This part holds the turning column of a needle arm upright on top of a stepper motor. Heights are from the motor's face.

- Motor: NEMA 23, pilot 38.1 x 1.6 mm with a 14 mm recess in its middle, down to the motor's face, four holes on a 47.14 mm square.
- Column: 10 mm journal under a shoulder at 25 mm. A 12.8 mm nut, 2.6 mm high, holds it from below and must stay above the motor's face.
- A sheet deck lies at 17.5 mm and has a 42.3 mm hole. Two M4 screws come down through it into opposite corners. Two M4 studs come up through the motor's flange into the others, threaded from 6 to 20 mm.
- A collar turns above, its underside at 21 mm, with a 25 mm recess up to 25.8 mm. Two 2.5 mm stop pins at 14.5 mm radius, 30° apart, must catch it at 0.9 N·m.
- The column brings a tipping moment of 2.5 N·m.
- The deck must be clocked to the stops.
- 400 a year.

The tipping moment decides the inside. I use two flanged F6800 bearings, 10 x 19 x 5, as far apart as the height allows. Their balls are 17 mm apart, so each takes 2.5 / 0.017 = 147 N. The flanges face outward on the ends of one through bore, which needs no inner shoulder. The bore is 18.98 mm, a light press, because the load swings round the outer rings.

The bearings sit in a 24 mm boss that reaches up into the collar's recess. Round it I mill a hollow from below to save weight, leaving 6.5 mm of metal for the stop pins. They see 0.9 / 0.0145 = 62 N.

It is milled from 6061. The 38.1 mm pilot bore centres it on the motor, and a 42 mm ring centres the deck. Each corner is threaded over its top 9.5 mm and opened to 4.5 mm below, so that the studs pass freely. A reamed dowel hole at 26 mm radius clocks the deck.

CAD program (CadQuery, mm):

```python
"""Swing housing."""

import math
import cadquery as cq

CLEARANCE = {2: 2.4, 2.5: 2.9, 3: 3.4, 4: 4.5}
DRILL_POINT = 118
CONE = math.tan(math.radians(90 - DRILL_POINT / 2))  # the slope of a drill's point
LEAD_IN = 0.3
PIN_FIT = 0.02  # a dowel's hole is reamed so much under size
MOTOR_HOLES = 47.14
PILOT_D = 38.1
BOLT_R = MOTOR_HOLES / math.sqrt(2)
HOUSING_ANGLE = 40.5
HOUSING_W, HOUSING_D, HOUSING_T, HOUSING_CORNER, HOUSING_THREAD = 57, 63, 17.5, 5, 9.5
HOUSING_BLEND = 9  # between the round body and its corners
RING_D, RING_TOP = 42, 20.5
BEARING_OD = 19
BEARING_FLANGE_T = 1
BEARING_SEAT = BEARING_OD - 0.02  # N7: the load swings round the outer rings
BEARING_FACES = (3, 25)  # back to back, flanges outward, balls 17 apart: 150 N each when piercing, 700 N at a stall, of 840 static
BOSS_D, BOSS_TOP = 24, BEARING_FACES[1] - BEARING_FLANGE_T
PILOT_DEEP = BEARING_FACES[0] + BEARING_FLANGE_T
CORE_D, CORE_DEEP = 36, 14  # hollow round the boss
STOP_D = 2.5
STOP_R = 14.5
STOP_ANGLES = (30, 60)
STOP_HOLE = STOP_D - PIN_FIT
DOWEL_R, DOWEL_ANGLE, DOWEL_DEEP = 26, 40, 7.5  # clocks the housing and its stops to the deck


def polar(radius, angle, z=0.0):
    return (radius * math.cos(math.radians(angle)), radius * math.sin(math.radians(angle)), z)


def point_length(d):
    return d / 2 * CONE


def drilled(at, d, depth, lead=0.0, point=False, down=False):
    """A hole's tool, up or down from at, with a 45 degree lead-in and the drill's point if asked."""
    mouth = [(d / 2 + lead, 0), (d / 2, lead)] if lead else [(d / 2, 0)]
    tool = (
        cq.Workplane("XZ")
        .polyline([(0, 0), *mouth, (d / 2, depth), (0, depth + point * point_length(d))])
        .close()
        .revolve(360, (0, 0, 0), (0, 1, 0))
    )
    if down:
        tool = tool.rotate((0, 0, 0), (0, 1, 0), 180)
    return tool.translate(at)


CORNER_ANGLES = [HOUSING_ANGLE + 45 + 90 * k for k in range(4)]


def housing_body():
    body = (
        cq.Workplane("XY")
        .rect(HOUSING_W, HOUSING_W)
        .extrude(HOUSING_T)
        .edges("|Z")
        .fillet(HOUSING_CORNER)
        .union(cq.Workplane("XY").circle(HOUSING_D / 2).extrude(HOUSING_T))
    )
    return (
        body.edges("|Z")
        .filter(lambda e: math.hypot(e.Center().x, e.Center().y) < HOUSING_D / 2 + 0.1)
        .fillet(HOUSING_BLEND)
    )


housing = (
    housing_body()
    .faces(">Z")
    .workplane(origin=(0, 0, 0))
    .rarray(MOTOR_HOLES, MOTOR_HOLES, 2, 2)  # M4, NEMA 23
    .hole(4)
)
housing = (
    housing.union(cq.Workplane("XY", origin=(0, 0, HOUSING_T)).circle(RING_D / 2).extrude(RING_TOP - HOUSING_T))
    .faces(">Z")
    .edges()
    .chamfer(LEAD_IN)
    .union(cq.Workplane("XY", origin=(0, 0, RING_TOP)).circle(BOSS_D / 2).extrude(BOSS_TOP - RING_TOP))
)
for angle in CORNER_ANGLES:
    housing = housing.cut(
        drilled(polar(BOLT_R, angle - HOUSING_ANGLE), CLEARANCE[4], HOUSING_T - HOUSING_THREAD, point=True)
    )
housing = housing.cut(drilled((0, 0, 0), PILOT_D, PILOT_DEEP, LEAD_IN))  # NEMA 23 pilot
housing = housing.cut(
    cq.Workplane("XY", origin=(0, 0, PILOT_DEEP))
    .circle(CORE_D / 2)
    .circle(BOSS_D / 2)
    .extrude(CORE_DEEP - PILOT_DEEP)
)
for z, down in ((PILOT_DEEP, False), (BOSS_TOP, True)):  # two F6800 bearings
    housing = housing.cut(drilled((0, 0, z), BEARING_SEAT, (BOSS_TOP - PILOT_DEEP) / 2, LEAD_IN, down=down))
for angle in STOP_ANGLES:
    housing = housing.cut(drilled(polar(STOP_R, angle, RING_TOP), STOP_HOLE, RING_TOP - CORE_DEEP, down=True))
housing = housing.cut(
    drilled(polar(DOWEL_R, DOWEL_ANGLE, HOUSING_T), STOP_HOLE, DOWEL_DEEP, point=True, down=True)
)

result = housing
```
